Inside a robot joint, this bracket holds the output encoder's readhead and steadies the cable tube. It also keeps wires off a spinning brake star. Datum: joint axis, bracket's underside z = 0, X toward the cable port.

- Clamped between M3 posts at radius 48, at 45°, 135°, 225° and 315°
- Ø4 locating pin at radius 48, 233°
- Tube bearing: outside Ø23, flange on top
- Readhead 8 × 16 mm at radius 20, 225°, two M2 screws 11 apart
- Two push-in tie mounts, Ø3.2 holes, at x = ±4, y = 20.5
- Drive board below, top at z = −10, its edge at x = 40
- Star: radius 44, at z = −25
- Casting below z = −31.6, with a wall out to x = 46.5; two wire pairs climb outside it and need tying
- 6,000 a year

One stamping can do all of this if the wire guard is bent from the same sheet: 5052-H32, 1.5 mm, which takes a 1.5 mm inside bend.

The middle is a Ø35 ring with a bore reamed to Ø22.99, a light press for the bearing. Four arms, 8.5 mm wide, run to the posts. A 12 × 19 mm pad carries the readhead and a 19 mm wide tab the tie mounts. The pin gets a reamed hole in its own Ø7 lobe, because the clearance holes at the posts would let the encoder's zero shift.

Toward the port, a 6 mm neck passes over the board's edge and turns down at x = 47. That is 3 mm outside the star and 0.5 mm outside the casting's wall. The tongue widens to 15 mm and ends at z = −33.1, 1.5 mm below the casting's top, so no wire slips under it. A 4 × 7 mm window leaves a 5.5 mm bar on each side, one for each pair.

The model, in OpenSCAD:

```openscad
// Large encoder bracket.

$fn = 96;
eps = 0.01;

seat = 0.005;  // radial interference of a pressed bearing seat, and radial play of a sliding one
screw_clear = 3.4;  // M3, ISO 273

standoff_lower = 20;
standoff_middle = 10;
board_thickness = 1.6;

thickness = 1.5;
arm = 8.5;
ring = 6;
corner = 1.5;
bend = 1.5;
pad_wide = 19;
pad_deep = 12;
tab_wide = 19;
tab = 4.5;

// clocks the bracket, and with it the output encoder's zero, on the deck
pin_d = 4;
pin_lobe = 7;
pin_corner = 1;

// the bracket's tongue between wires and brake star
guard_gap = 0.5;
guard_neck = 6;
guard_drop = 4;
guard_wide = 15;
guard_below = 1.5;
window = 4;
window_high = 7;
tie_below = 5;

tie_hole = 3.2;
tie_out = 12;
tie_apart = 8;

readhead_deep = 8;
readhead_screws = 11;
readhead_hole = 2.2;
readhead_gap = 0.5;

bearing_section = 3;
magnet_section = 7;

sleeve = 4;  // wall round the stator where the wires pass
deck = 11;
dowel_at = 233;
stator_r = 42.5;
tube_r = 8.5;
post_r = 48;
posts = [45, 135, 225, 315];
read_at = 225;

guard = stator_r + sleeve + guard_gap;
knee = guard - bend;
board = deck + standoff_lower;
bracket_z = board + board_thickness + standoff_middle;
read_r = tube_r + magnet_section + readhead_gap + readhead_deep / 2;
ring_r = tube_r + bearing_section + ring;


module polar(r, angle) {
    rotate(angle) translate([r, 0]) children();
}

module pair(apart) {
    for (side = [-1, 1]) translate([0, side * apart / 2]) children();
}

module round_inner(r) {
    offset(r = -r) offset(delta = r) children();
}

module rounded(size, r) {
    offset(r = r) offset(delta = -r) square(size, center = true);
}

// Ring, arms, readhead pad, the tab for the tie mounts, the guard's neck as far as its bend, and the lobe for the pin.
module bracket_outline() {
    tab_long = tube_r + tie_out + tab;
    round_inner(pin_corner) {
        round_inner(corner) {
            circle(ring_r);
            for (angle = posts)
                hull() {
                    circle(d = arm);
                    polar(post_r, angle) circle(d = arm);
                }
            polar(read_r - 2, read_at) rounded([pad_deep, pad_wide], corner);
            translate([0, tab_long / 2]) rounded([tab_wide, tab_long], corner);
            translate([0, -guard_neck / 2]) square([knee, guard_neck]);
        }
        polar(post_r, dowel_at) circle(d = pin_lobe);
    }
}

module plate() {
    linear_extrude(thickness)
        difference() {
            bracket_outline();
            circle(tube_r + bearing_section - seat);
            for (angle = posts) polar(post_r, angle) circle(d = screw_clear);
            polar(post_r, dowel_at) circle(d = pin_d);
            polar(read_r, read_at) pair(readhead_screws) circle(d = readhead_hole);
            // the tie mounts for the power pair and the data pair
            polar(tube_r + tie_out, 90) pair(tie_apart) circle(d = tie_hole);
        }
}

// A quarter turn from the plate down into the guard, run a little into both.
module knee_bend() {
    outer = bend + thickness;
    translate([knee, 0, -bend])
        rotate([90, 0, 0])
            linear_extrude(guard_neck, center = true) {
                intersection() {
                    difference() {
                        circle(outer);
                        circle(bend);
                    }
                    square(outer);
                }
                translate([-eps, bend]) square([eps, thickness]);
                translate([bend, -eps]) square([thickness, eps]);
            }
}

// The tongue from its bend downward along X; the window leaves a bar on each side to tie a pair to.
module guard_outline() {
    top = bracket_z - bend;
    long = top - deck + guard_below;
    difference() {
        round_inner(corner) {
            translate([0, -guard_neck / 2]) square([long / 2, guard_neck]);
            translate([(guard_drop + long) / 2, 0])
                rounded([long - guard_drop, guard_wide], corner);
        }
        translate([top - board + tie_below, 0])
            rounded([window_high, window], corner);
    }
}


union() {
    plate();
    knee_bend();
    translate([guard, 0, -bend])
        rotate([0, 90, 0])
            linear_extrude(thickness) guard_outline();
}
```
